- Where: three of the four propane unions of a cutting carriage, two on its hose and one under its valve.
- Datum: the end face of the male thread, heights away from that thread.
- Male side: M12 x 1.25, left-handed, at least 8.5 long, with a 60° seat in its mouth.
- Cone tail: a collar of 10.5 whose shoulder lies at 5.5 when seated; beyond it a neck of 8.
- Tightened to 6 N m. Metal seals on metal, and the nut only presses.
- Neighbouring unions stand 18.2 apart, centre to centre, and each needs a spanner.
- Fitters must recognise it as a fuel nut at a glance, as ISO 3253 asks, and no oxygen thread may accept it.
- Propane at 0.3 bar, outdoors.
- 3,000 a year.

With centres 18.2 apart, the hexagon may be 15 across flats: 17.3 over corners leaves just under 1 mm between neighbours, and 1.5 mm of wall stands outside the thread.

The nut is 14 long. Its left-hand thread covers 6.5 mm of the male part and runs 2 mm further, so it never binds before the cone is home. Beyond it the bore clears the 10.5 collar, and a 2 mm end wall with an 8.2 hole bears on the collar's shoulder. 6 N m gives about 6 / (0.2 × 0.012) = 2.5 kN; on that ring of 34 mm² it is 74 MPa, which brass stands.

A groove 0.8 wide round the middle notches only the six corners. That is the recognised mark of a left-hand fuel nut, and it leaves the wall under the flats untouched.

It is turned from hexagon bar, so notch, bore and thread are one lathe job.

The part in CadQuery (millimetres):

```python
"""Fuel nut. Left-handed, with its corners notched as ISO 3253 asks."""

import math
import cadquery as cq

UNION_D = 12
UNION_PITCH = 1.25
UNION_AF, UNION_FROM, UNION_TO, UNION_SHOULDER = 15, -6.5, 7.5, 5.5
UNION_DEPTH = 8.5
UNION_CORE = round(UNION_D - UNION_PITCH + 1e-6, 1)
NECK_D = 8
MARK_W, MARK_DEPTH = 0.8, 0.8  # the groove that marks a left-hand piece


def cos(angle):
    return math.cos(math.radians(angle))


def tan(angle):
    return math.tan(math.radians(angle))


def hexagon(af, low, high):
    """A hexagon with both ends chamfered at 30 degrees."""
    corner, drop = af / cos(30) + 0.2, (af / cos(30) + 0.2 - af + 0.4) / 2 * tan(30)
    turned = (
        cq.Workplane("XZ")
        .polyline([
            (0, low),
            (af / 2 - 0.2, low),
            (corner / 2, low + drop),
            (corner / 2, high - drop),
            (af / 2 - 0.2, high),
            (0, high),
        ])
        .close()
        .revolve(360, (0, 0, 0), (0, 1, 0))
    )
    return (
        cq.Workplane("XY", origin=(0, 0, low))
        .polygon(6, af / cos(30))
        .extrude(high - low)
        .intersect(turned)
    )


def mark(d, z):
    """The groove of a left-hand piece, about that height."""
    return (
        cq.Workplane("XY", origin=(0, 0, z - MARK_W / 2))
        .circle((d + 1) / 2)
        .circle(d / 2 - MARK_DEPTH)
        .extrude(MARK_W)
    )


def make_union_nut():
    return (
        hexagon(UNION_AF, UNION_FROM, UNION_TO)
        .faces("<Z").workplane(origin=(0, 0, 0)).hole(UNION_D, UNION_DEPTH)
        .faces("<Z").workplane(origin=(0, 0, 0)).hole(UNION_CORE, UNION_SHOULDER - UNION_FROM)
        .faces("<Z").workplane(origin=(0, 0, 0)).hole(NECK_D + 0.2)
    )


result = make_union_nut().cut(mark(UNION_AF / cos(30), (UNION_FROM + UNION_TO) / 2))
```
